Between each two cylinders of a scrap grab, a shield keeps scrap and truck sides off the hoses and the openings in the central column. r is from the grab's axis, measured along the shield's middle plane, and z from the floor it stands on.

- It is carried by two ribs, one each side of its middle plane. Their facing sides stand 182 mm from that plane at r 495, z 935. They close in by 0.445 mm for each mm toward the axis and by 0.08 mm for each mm down. Their outer edges will be cut to follow your profile.
- Column: Ø260, with a service opening behind the shield from z 1,010 to 1,120, and hose openings behind the cylinders from z 755 to 905.
- Head plate: underside at z 1,286. Leave at least 100 mm open below it, for a hand with a spanner.
- In front of each cylinder a Ø24 tie bar joins the ribs of neighbouring shields, its middle 508 mm from the axis in the cylinder's plane. Keep the knee inside r 508.
- Daily knocks, outdoors. Scrap must not lodge on it.
- 600 a year.

A shield that takes knocks should be thick, smooth and sloped, so it is one piece of 7.94 mm S355, laser cut and rolled once.

The profile has two straight legs and a round knee. The knee reaches r 495 with an outside radius of 95, so a truck side meets a curve and not an edge. The inner bend radius is 11 times the thickness, which S355 takes cold. The upper leg rises toward the axis at 51° from level and the lower one falls at 40°, so scrap slides off.

It spans z 651 to 1,171. That covers the height of both rows of openings and leaves 115 mm below the head plate.

The ribs set the kite shape: about 250 wide at the top, 357 at the knee and 60 at the foot. The long edges stop 0.1 mm short of the ribs for welding. The two foot corners are rounded to R40, which turns the narrow end into a blunt point.

CAD program (CadQuery, mm):

```python
"""Shield. The origin is the centre of the knee's bend, at r 400, z 935; x points outward, y across the shield, z up."""

from math import cos, radians, sin
import cadquery as cq

WELD_GAP = 0.1
KNEE, KNEE_R = cq.Vector(495, 935), 95
SHIELD_T, SHIELD_TOP, SHIELD_FOOT, SHIELD_POINT_R, UPPER_SLOPE, LOWER_SLOPE = 7.94, 1171, 651, 40, 39, 40
RIB_Y = 182
RIB_SPLAY = 24
RIB_LEAN = 4.2


def polar(r, angle, z=0):
    return cq.Vector(r * cos(radians(angle)), r * sin(radians(angle)), z)


UPPER_WAY, LOWER_WAY = polar(1, UPPER_SLOPE + 90), polar(1, LOWER_SLOPE + 180)
UPPER_L = (SHIELD_TOP - KNEE.y - polar(KNEE_R, UPPER_SLOPE).y) / UPPER_WAY.y
LOWER_L = (SHIELD_FOOT - KNEE.y - polar(KNEE_R, LOWER_SLOPE - 90).y) / LOWER_WAY.y
RIB_PLANE = cq.Plane(
    origin=(KNEE_R, RIB_Y, 0),
    xDir=polar(1, RIB_SPLAY),
    normal=polar(cos(radians(RIB_LEAN)), RIB_SPLAY + 90, -sin(radians(RIB_LEAN))),
)

r = KNEE_R - SHIELD_T
upper, lower = polar(r, UPPER_SLOPE), polar(r, LOWER_SLOPE - 90)
top, foot = upper + UPPER_WAY * UPPER_L, lower + LOWER_WAY * LOWER_L

# The space behind the shield, between the ribs
side = cq.Workplane(RIB_PLANE).workplane(offset=-WELD_GAP).rect(2000, 2000).extrude(1000)
core = (
    cq.Workplane("XZ")
    .moveTo(top.x, top.y)
    .lineTo(upper.x, upper.y)
    .threePointArc((r, 0), (lower.x, lower.y))
    .lineTo(foot.x, foot.y)
    .close()
    .extrude(2 * RIB_Y, both=True)
    .cut(side)
    .cut(side.mirror("XZ"))
)

# Its three outward faces, thickened, so the shield's edges stay square to the sheet
first, *others = [face.thicken(SHIELD_T) for face in core.faces().vals() if face.normalAt().x > 0]
result = (
    cq.Workplane(obj=first.fuse(*others).clean())
    .faces("<Z")
    .edges("not |Y")
    .fillet(SHIELD_POINT_R)
)
```
